This is the wheel for a miniature shopping cart that rolls on desks and shelves. It turns on a fixed steel pin of 2.5 mm, 6.5 mm above the desk, between two bracket cheeks that stand 5.7 mm apart. The bracket's crown is 10.4 mm above the pin's centre.

It carries 5 N at most and is rolled slowly by hand, now and then, in dry rooms or a bathroom. It should run quietly without grease, leave no marks and not rub its tread on the bracket. Nothing may stand proud where it rolls or where it touches the cheeks. Colour black. We need 800,000 a year at the lowest cost that does this.

Polypropylene runs dry on a steel pin, does not rust and moulds cheaply. The load over the bore is only 5 / (2.5 x 5.2) = 0.4 MPa, so the wheel is its own bearing, with 0.3 mm of play in a 2.8 mm bore.

The diameter follows from the pin's height: 13 mm. The hub is 5.2 mm wide and leaves 0.25 mm to each cheek. The tread is 4.6 mm, so the hub always touches first and the tread never rubs. Between them a 2 mm web keeps the section near the 1.6 mm of the tyre and the 1.35 mm of the hub wall, which helps it cool evenly.

The mould parts at the middle of the tread, with 3 degrees of draft each way. That line is also the crest it rolls on, so the mould must shut there with no flash or step that a fingernail can feel, and is refitted once one shows. A gate on the tread or on a hub face would leave a mark that rubs, so the wheel is fed by a 0.8 mm pin gate on the web. Its mark lies 1.6 mm below the hub's face and touches nothing, and the gate breaks off as the mould opens, so no wheel needs trimming.

CAD program (OpenSCAD, mm):

```openscad
// Wheel. Tread, web and hub, drafted from the middle plane.
//
// The wheel lies flat here: the pin's axis is z, and the origin is the middle of the bore.

$fn = 96;

WHEEL_D = 13;
TREAD_W = 4.6;
TREAD_R = 0.6;
TYRE_T = 1.6;
WHEEL_DRAFT = 3;
WEB_T = 2;
HUB_D = 5.5;
HUB_W = 5.2;
WHEEL_BORE = 2.8;
ROOT_R = 0.4;

slope = tan(WHEEL_DRAFT);
tyre = WHEEL_D / 2 - TYRE_T;

// Centre of the tread's rounded edge, tangent to the drafted tread and the tyre's side
tread_y = TREAD_W / 2 - TREAD_R;
tread_x = WHEEL_D / 2 - slope * tread_y - TREAD_R / cos(WHEEL_DRAFT);
tread_steps = 24;

// Section above the middle plane, with sharp web roots
module half_section() {
    polygon(concat(
        [[WHEEL_BORE / 2, 0], [WHEEL_D / 2, 0]],
        [for (i = [0 : tread_steps])
            let (a = WHEEL_DRAFT + (90 - WHEEL_DRAFT) * i / tread_steps)
            [tread_x + TREAD_R * cos(a), tread_y + TREAD_R * sin(a)]],
        [
            [tyre, TREAD_W / 2],
            [tyre - slope * (TREAD_W - WEB_T) / 2, WEB_T / 2],
            [HUB_D / 2 + slope * (HUB_W - WEB_T) / 2, WEB_T / 2],
            [HUB_D / 2, HUB_W / 2],
            [WHEEL_BORE / 2, HUB_W / 2]
        ]
    ));
}

module wheel() {
    rotate_extrude()
        // Fillets the web roots only
        offset(r = -ROOT_R) offset(delta = ROOT_R)
            union() {
                half_section();
                mirror([0, 1]) half_section();
            }
}

wheel();
```
